Background: the arms of a spraying drone fold by hand, by up to 127°, and their cables and a spray hose run through the aluminium fitting at the hinge. Its edges would chafe them.

- The cable way is a 34 mm bore, 28 mm long, open at the hinge end.
- At its other end it widens at a square shoulder. The arm tube, 46 mm inside, butts on that shoulder.
- The fullest bundle is 28 mm across and slides lengthwise through the way at each fold.
- The liner must not travel toward the hinge with the cables.
- It goes in from the tube's side before the tube is fitted.
- Four to a machine, 4,000 a year.

The bundle leaves only 3 mm a side in the bore, so the wall has to be thin: 2.4 mm. With draft, the narrowest place is still 28.6 mm. I mould it in unfilled PA6, which is tough and slides well; glass fibres would scratch the cable sheaths.

Cables bend hardest over the two mouths, so both are rounded, with radii of 1.9 mm at the hinge and 2.3 mm at the tube, nearly the full thickness there.

A flange, 44 mm across and 2.5 mm thick, lies on the shoulder and stops the liner from following the cables. It sits inside the tube's 46 mm bore, so the tube can still butt on metal. The outside tapers slightly toward the hinge, which helps it out of the mould and into the fitting, where it is glued.

CAD program (OpenSCAD, mm):

```openscad
// Cable liner. It lines the root's cable way, and both its mouths are rounded; z = 0 lies on the shoulder of the tube's socket.

$fn = 96;

TUBE_START = -38;
ROOT_END = -66;
ROOT_BORE = 34;
LINER_WALL = 2.4;
LINER_FLANGE_D = 44;
LINER_FLANGE_T = 2.5;

LINER_L = TUBE_START - ROOT_END;

out = ROOT_BORE / 2 - 0.03;
lean = LINER_L * tan(0.55);
bore = out - LINER_WALL;

function xy(p) = [p[0], p[1]];
function unit(v) = v / norm(v);

// The arc of a radius that rounds an outer corner between its neighbours, anticlockwise.
function bend(before, corner, after, radius) =
    let (
        a = unit(before - corner),
        b = unit(after - corner),
        half = acos(a * b) / 2,
        centre = corner + unit(a + b) * radius / sin(half),
        from = corner + a * radius / tan(half) - centre,
        start = atan2(from[1], from[0]),
        sweep = 180 - 2 * half,
        steps = ceil($fn / 4)
    )
    [for (i = [0 : steps])
        let (angle = start + sweep * i / steps)
        centre + radius * [cos(angle), sin(angle)]];

// Lines and arcs through anticlockwise corners (x, y) or (x, y, radius).
function bends(points) =
    let (n = len(points))
    [for (k = [0 : n - 1])
        let (p = points[k])
        each len(p) > 2
            ? bend(xy(points[(k + n - 1) % n]), xy(p), xy(points[(k + 1) % n]), p[2])
            : [p]];

// Revolves (radius, z) corners about z.
module spin(profile) {
    rotate_extrude()
        polygon(bends(profile));
}

spin([
    [out, 0],
    [LINER_FLANGE_D / 2, 0],
    [LINER_FLANGE_D / 2, LINER_FLANGE_T, 1],
    [bore - lean, LINER_FLANGE_T, LINER_FLANGE_T - 0.2],
    [bore - lean, 0],
    [bore, -LINER_L, LINER_WALL - 0.5],
    [out - lean, -LINER_L]
]);
```
